Inside a robot joint, this disc takes the torque from the reducer to the next link: 60 N m rated, 80 at peak. 800 a year.

Datum: the next link's mouth face, z towards the reducer.

- Link: H7 bore 90 across and 9 deep, its floor open 76 across and the middle 28 clear down to z = -15; eight radial M3 screws at z = -4.8; a 3 mm dowel at radius 41.5. Splashes must stay out.
- Reducer: its output ring, 70 across, seats at z = 3, with sixteen M3 threads on a 62 circle. A fixed seal starts at z = 4.8, in a housing whose bore is 92 across and starts at z = 0.5.
- Motor shaft: its nose is 18 across and ends at z = -2.5. It turns at up to 3,000 rpm in a grease seal, 18 x 24 x 3, between z = -2 and 1. A circlip sweeps 26 across above z = 2.8.
- A cable tube, 15 outside and 13 inside, is pressed in with its foot at z = -12 and must run true.

All the interfaces share one axis, so the disc is turned, then drilled and tapped. 7075-T6 gives strong M3 threads in little depth.

The reducer's ring sits in a recess 1.5 mm deep that centres it. Sixteen M3 screws pass through a 7 mm web; at peak each resists 80 / (0.031 x 16) = 161 N, by friction. A ring-shaped pocket underneath hides their heads and saves weight.

The rim is the spigot, 89.92 mm across. Its eight M3 threads, 6.5 deep, share 80 N m at 222 N each. An O-ring groove lies outside them, and a reamed hole takes the dowel. The rim's top is at z = 4.5, under the fixed seal.

In the middle come, in order, a 27 mm clearance for the circlip, the 24 mm seal seat, a relief round the shaft's nose, and the cable tube's seat. That seat is 8.5 mm long, in a 24 mm boss that reaches down to z = -13, to hold the tube straight. Below it the bore is 13 mm, level with the tube's inside.

CAD program (FreeCAD, mm):

```python
"""Large output flange. Joins the circular spline, on flange sealant, to the next link."""

import math
import FreeCAD as App
import Part
from FreeCAD import Vector

SPIGOT = 9
SPIGOT_PLAY = 0.08
LEAD_IN = 0.5
SEAM_TAP = 6.5
DOWEL_INSET = 3.5
SEAM_SCREW_AT = -4.8
O_RING_AT = -1.5
GLAND_WIDE = 2
GLAND_DEEP = 1.15
FLANGE_TOP, FLANGE_FLOOR, FLANGE_RIM, FLANGE_BOSS, BOSS_END = 4.5, -4, 10, 12, -13  # output flange
TUBE_FOOT = -12
TUBE_SEAT = 8.5
SPLINE_FACE = 3
SHAFT_NOSE = 18
CABLE_TUBE = 15
CABLE_BORE = 13
LIP_SEAL = 3
LIP_SEAL_WALL = 3
NOSE_SEAL_AT = -2
CLIP_LUG = 13
NOSE_SEAL = SHAFT_NOSE + 2 * LIP_SEAL_WALL

# The large size of joint. Its z starts at the next link's mouth face and runs towards the reducer.
gear = 45  # outside radius of the reducer, and radius of every spigot
screws = 8  # in each seam
bolts = (12, 16, 31)  # of the reducer: count in the fixed ring, count in the output ring, radius of the latter
spline = gear - 10
gland = gear - GLAND_DEEP

CORE = {3: 2.5, 4: 3.3, 5: 4.2, 6: 5, 8: 6.8, 12: 10.2, 16: 14}  # tap drills
PITCH = {3: 0.5, 4: 0.7, 5: 0.8, 6: 1, 8: 1.25, 12: 1.75, 16: 2}


def polar(radius, angle):
    return radius * math.cos(math.radians(angle)), radius * math.sin(math.radians(angle))


def angles(count, start=0):
    return [start + 360 * k / count for k in range(count)]


def turned(points):
    """A solid of revolution about the z axis; the points are (radius, height)."""
    corners = [Vector(r, 0, z) for r, z in points]
    face = Part.Face(Part.makePolygon(corners + corners[:1]))
    return face.revolve(Vector(0, 0, 0), Vector(0, 0, 1), 360)


def drilled(at, along, d, depth, tap=0, tap_depth=0):
    """A drilled hole: d across to depth, with a thread at its mouth if it has a tap."""
    r = d / 2
    wide = max(tap, d) / 2
    mouth = [(wide, tap_depth), (r, tap_depth)] if tap else []
    hole = turned([(0, -0.01), (wide, -0.01), *mouth, (r, depth), (0, depth + 0.6 * r)])
    hole.Placement = App.Placement(Vector(*at), App.Rotation(Vector(0, 0, 1), Vector(*along)))
    return hole


def tapped(at, along, size, tap_depth):
    return drilled(at, along, CORE[size], tap_depth + 2 * PITCH[size], size, tap_depth)


def radial(radius, angle, z):
    """Mouth and direction of a hole that points at the z axis."""
    return (*polar(radius, angle), z), (*polar(-1, angle), 0)


def spigot_holes():
    seam = [tapped(*radial(gear - SPIGOT_PLAY / 2, a, SEAM_SCREW_AT), 3, SEAM_TAP) for a in angles(screws, 180 / screws)]
    return [*seam, drilled((gear - DOWEL_INSET, 0, -SPIGOT), (0, 0, 1), 3, 6)]


GLAND = (O_RING_AT - GLAND_WIDE / 2, O_RING_AT + GLAND_WIDE / 2)


def flange_profile():
    """From the reducer's side inward: pilot of the spline, room for the circlip, seat of the nose seal, socket of the cable tube."""
    rim, pilot, room, seat, socket, bore = gear - SPIGOT_PLAY / 2, spline + 0.02, CLIP_LUG + 0.5, NOSE_SEAL / 2, CABLE_TUBE / 2, CABLE_BORE / 2
    seal_top, relief = NOSE_SEAL_AT + LIP_SEAL, TUBE_FOOT + TUBE_SEAT
    return [(bore + 0.3, BOSS_END), (FLANGE_BOSS - 1, BOSS_END), (FLANGE_BOSS, BOSS_END + 1),
            (FLANGE_BOSS, FLANGE_FLOOR), (gear - FLANGE_RIM, FLANGE_FLOOR), (gear - FLANGE_RIM, -SPIGOT),
            (rim - LEAD_IN, -SPIGOT), (rim, LEAD_IN - SPIGOT),
            (rim, GLAND[0]), (gland, GLAND[0]), (gland, GLAND[1]), (rim, GLAND[1]),
            (rim, FLANGE_TOP - 0.3), (rim - 0.3, FLANGE_TOP), (pilot + 0.3, FLANGE_TOP), (pilot, FLANGE_TOP - 0.3),
            (pilot, SPLINE_FACE), (room, SPLINE_FACE), (room, seal_top + 0.5), (seat + 0.3, seal_top + 0.5), (seat, seal_top), (seat, NOSE_SEAL_AT),
            (SHAFT_NOSE / 2 + 0.7, NOSE_SEAL_AT), (SHAFT_NOSE / 2 + 0.7, relief), (socket + 0.3, relief), (socket, relief - 0.3), (socket, TUBE_FOOT), (bore, TUBE_FOOT), (bore, BOSS_END + 0.3)]


def flange_holes():
    output_bolts = [polar(bolts[2], a) for a in angles(bolts[1])]
    through = [drilled((*spot, SPLINE_FACE), (0, 0, -1), 3.4, SPLINE_FACE - FLANGE_FLOOR + 0.5) for spot in output_bolts]
    return through + spigot_holes()


flange = turned(flange_profile()).cut(flange_holes())

result = flange
Part.show(result)
```
